Depth is measured by a small encoder, driven by a toothed belt from a shaft 60 mm away at the same height. Hold it. The encoder's axis is level, 47 mm above a 12 mm aluminium floor. It has a 20 mm pilot, three M3 threads on a radius of 15, and a body 40 mm in diameter and 32 long that points away from the belt. The near face of your piece stands 10 mm from the belt's middle plane.

The floor has two 3.8 mm holes, 24 mm apart along the belt, 19 mm behind that face; M3 x 16 screws come up through them. There must be a way to tension the belt. Room above the floor is 110 mm. The belt pulls a few newtons. 200 a year.

Loads are tiny; what counts is a square face at the right height. A folded angle in 3 mm S235, cut by laser and zinc plated, gives that for little money.

The upright is 44 wide and 69 high. It has a 20.2 mm hole for the pilot at 47 mm, and three 3.4 mm holes for the screws. That leaves 2 mm beside the 40 mm body, which covers the holes' edges well.

The foot runs 30 mm back under the encoder, where space is free anyway: the body's lower side is 27 mm above the floor. Nuts would be hard to reach there, so the foot has M3 threads, 19 mm back and 24 apart. The screws reach 4 mm up from the floor, through the whole 3 mm.

With the screws loose, the bracket slides in the floor's 3.8 mm holes by 0.4 mm either way, and that tensions the belt.

The part in build123d (millimetres):

```python
"""Encoder bracket."""

from math import cos, radians, sin
from build123d import *

DOWN = (0, 0, -1)
RIGHT = (1, 0, 0)
SIDES = (-1, 1)
ON_BASE = (Align.CENTER, Align.CENTER, Align.MIN)
CLEAR = {3: 3.4, 4: 4.5, 5: 5.5, 6: 6.6, 8: 9, 10: 11}
BRACKET_T = 3
LIFT_PLATE = 12
SHAFT_Z = 59
ENCODER_BOLT_R = 15
DEPTH_W = 44
DEPTH_FOOT = 30
DEPTH_SCREW = (19, 12)


def polar(r, angle):
    return r * cos(radians(angle)), r * sin(radians(angle))


def circle_of(r, count, start=0, centre=(0, 0)):
    return [(centre[0] + u, centre[1] + v) for u, v in (polar(r, start + k * 360 / count) for k in range(count))]


def drill(points, d, depth, way=DOWN):
    with Locations(*[Plane(p, z_dir=way) for p in points]):
        Cylinder(d / 2, depth, align=ON_BASE, mode=Mode.SUBTRACT)


def inset(a, b, c, first, second):
    """The corner b of a path that turns left, after its two sides have moved inward."""
    u, v = (Vector(b) - Vector(a)).normalized(), (Vector(c) - Vector(b)).normalized()
    return Vector(b) + (v * first - u * second) / u.cross(v).Z


def folded_section(plane, outer, t):
    """The section of a strip bent to the left along its outer face; the inner radius is one thickness."""
    left = lambda a, b: Vector(a[1] - b[1], b[0] - a[0]).normalized() * t
    inner = [Vector(outer[0]) + left(*outer[:2]), *[inset(a, b, c, t, t) for a, b, c in zip(outer, outer[1:], outer[2:])], Vector(outer[-1]) + left(*outer[-2:])]
    with BuildSketch(plane) as s:
        with BuildLine():
            FilletPolyline(*outer, radius=2 * t)
            FilletPolyline(*inner, radius=t)
            Line(outer[0], inner[0])
            Line(outer[-1], inner[-1])
        make_face()
    return s.sketch


def angle_bracket(width, foot, height):
    """Its upright stands at x = 0, its foot lies along +x."""
    with BuildPart() as p:
        extrude(folded_section(Plane.XZ, [(0, height), (0, 0), (foot, 0)], BRACKET_T), amount=width / 2, both=True)
    return p.part


axis = SHAFT_Z - LIFT_PLATE
with BuildPart() as p:
    add(angle_bracket(DEPTH_W, DEPTH_FOOT, axis + 22))
    drill([(0, 0, axis)], 20.2, BRACKET_T, RIGHT)
    drill([(0, u, axis + v) for u, v in circle_of(ENCODER_BOLT_R, 3, 90)], CLEAR[3], BRACKET_T, RIGHT)
    drill([(DEPTH_SCREW[0], s * DEPTH_SCREW[1], BRACKET_T) for s in SIDES], 3, BRACKET_T)

result = p.part
```
